Background: two upright pillars form the spine of a slim robot, and its front and rear skins are held off them at two heights. Each robot needs four holders, two on each pillar; 4,000 a year. One part number must fit left and right.

Requirements, measured from the middle of the pillar's outer face:
- The face is flat and 20 mm wide, with two M4 threads 14 mm above and below the middle.
- Front skin: an M4 boss ends 46 mm ahead and 11 mm outboard, 14 mm up. Its screw is driven from behind, in a straight line past the rear fixing.
- Rear skin: an M4 screw comes from outside, 46 mm behind and 11 mm outboard, at mid-height. Its thread belongs to the holder.
- A push on either skin puts up to 40 N sideways on one fixing.
- Stay within 93 mm of the column's axis, which lies 60 mm inboard of the face.

Two fixings 92 mm apart on one flat face suggest a shallow channel, so I cut it from 2 mm mild steel and bend a tab at each end. Zinc plating protects it.

Turned upside down, the bracket fits the other pillar. The front tab therefore has two holes, 14 mm above and below the middle, and only the upper one is used. The rear tab has one clinch nut at mid-height, which stays put either way up.

The web is 42 mm high at the pillar and narrows to 14 at the rear tab. That clears the front screw's driver, and it suits the load: 40 N x 36 mm on 28 mm³ is 51 MPa at the pillar's edge, and 40 x 10 on 9.3 is 43 MPa at the narrow end. A load away from the pillar bends the web at its two screw holes instead, where 33 mm of its height is left: 40 x 46 on 22 is 84 MPa, the highest of the three. Mild steel yields at 235. The tabs' tips lie within 91 mm of the column's axis.

The model, in CadQuery:

```python
"""Shell bracket.

The origin is on the column's axis, 60 mm inboard of the pillar's outer face, at the bracket's mid-height; +x points outboard and -y ahead.
"""

import cadquery as cq

SHEET = 2
PILLAR = 20
PILLAR_X = 50
BRACKET_X = 71
BRACKET_Y = 46
BRACKET_STEP = 14

NUT_HOLE = 5.4

back, tip = PILLAR_X + PILLAR / 2, BRACKET_X + 7


def block(x, half_width, r):
    """A block from x out to the tip, with its two inboard upright edges rounded."""
    return (
        cq.Workplane("XY", origin=(x, 0, 0))
        .box(tip - x, 2 * half_width, 60, centered=(False, True, True))
        .edges("|Z and <X")
        .fillet(r)
    )


bracket = block(back, BRACKET_Y, 2 * SHEET).cut(block(back + SHEET, BRACKET_Y - SHEET, SHEET))

outline = (
    cq.Workplane("YZ")
    .polyline([(-50, 21), (10, 21), (36, 7), (50, 7), (50, -7), (36, -7), (10, -21), (-50, -21)])
    .close()
    .extrude(2 * tip)
)
bracket = bracket.intersect(outline)

front_holes = (
    cq.Workplane("XZ")
    .pushPoints([(BRACKET_X, -BRACKET_STEP), (BRACKET_X, BRACKET_STEP)])
    .circle(4.5 / 2)
    .extrude(BRACKET_Y)
)
nut_hole = cq.Workplane("XZ").center(BRACKET_X, 0).circle(NUT_HOLE / 2).extrude(-BRACKET_Y)
pillar_holes = (
    cq.Workplane("YZ", origin=(back, 0, 0))
    .pushPoints([(0, -BRACKET_STEP), (0, BRACKET_STEP)])
    .circle(4.5 / 2)
    .extrude(SHEET)
)

result = bracket.cut(front_holes).cut(nut_hole).cut(pillar_holes)
```
